Background: on a fretless dulcimer the mahogany fingerboard stops just short of the octave. This piece finishes it, both for playing and for the eye.

- It butts against the board's end, 89 mm wide and 12 mm high, and is glued to the soundbox top.
- The melody strings lie 17 to 40 mm to one side of the centreline. Their octave point is 10.5 mm past the joint, and they must be stopped there on a surface level with the board.
- The soundhole's edge is 191 mm past the joint; leave the top free to vibrate well before it.
- Steel strings are pressed on it. It should be a visible ornament.
- 40 a year.

I choose rosewood, which resists the strings better than mahogany and marks the end of the board by its colour. At 12 mm thick it lies level with the board.

The full 89 mm width continues for 15 mm, so the octave is supported under every melody string with 4.5 mm to spare. Beyond that only looks matter, and the outline runs in straight to a neck about 8 mm wide and ends in a small pointed finial. The whole piece is 56 mm long, which leaves most of the top toward the soundhole free.

The outline is routed. Inside corners at the neck have a 2.5 mm radius for the cutter, and the finial's points are rounded 1.2 mm so they do not chip. The upper edges are rounded 1 mm, except at the joint, which stays square and closed.

CAD program (CadQuery, mm):

```python
"""Fingerboard end."""

import cadquery as cq

NECK_W = 89
EDGE_R = 1
BOARD_T = 12
END_OUTLINE = (NECK_W / 2, -15), (3, -39), (8, -47.5), (0, -57)
END_NECK_R, END_CORNER_R = 2.5, 1.2


def both_sides(points):
    """A symmetric outline from its right half."""
    return [*points, *((-x, y) for x, y in reversed(points) if x)]


neck_y, shoulder_y = END_OUTLINE[1][1], END_OUTLINE[2][1]

result = (
    cq.Workplane("XY")
    .polyline(both_sides([*reversed(END_OUTLINE), (NECK_W / 2, 0)]))
    .close()
    .extrude(BOARD_T)
    .edges("|Z")
    .filter(lambda e: abs(e.Center().y - neck_y) < 0.1)
    .fillet(END_NECK_R)
    .edges("|Z")
    .filter(lambda e: e.Center().y < shoulder_y + 0.1)
    .fillet(END_CORNER_R)
    .faces(">Z")
    .edges("not >Y")
    .fillet(EDGE_R)
)
```
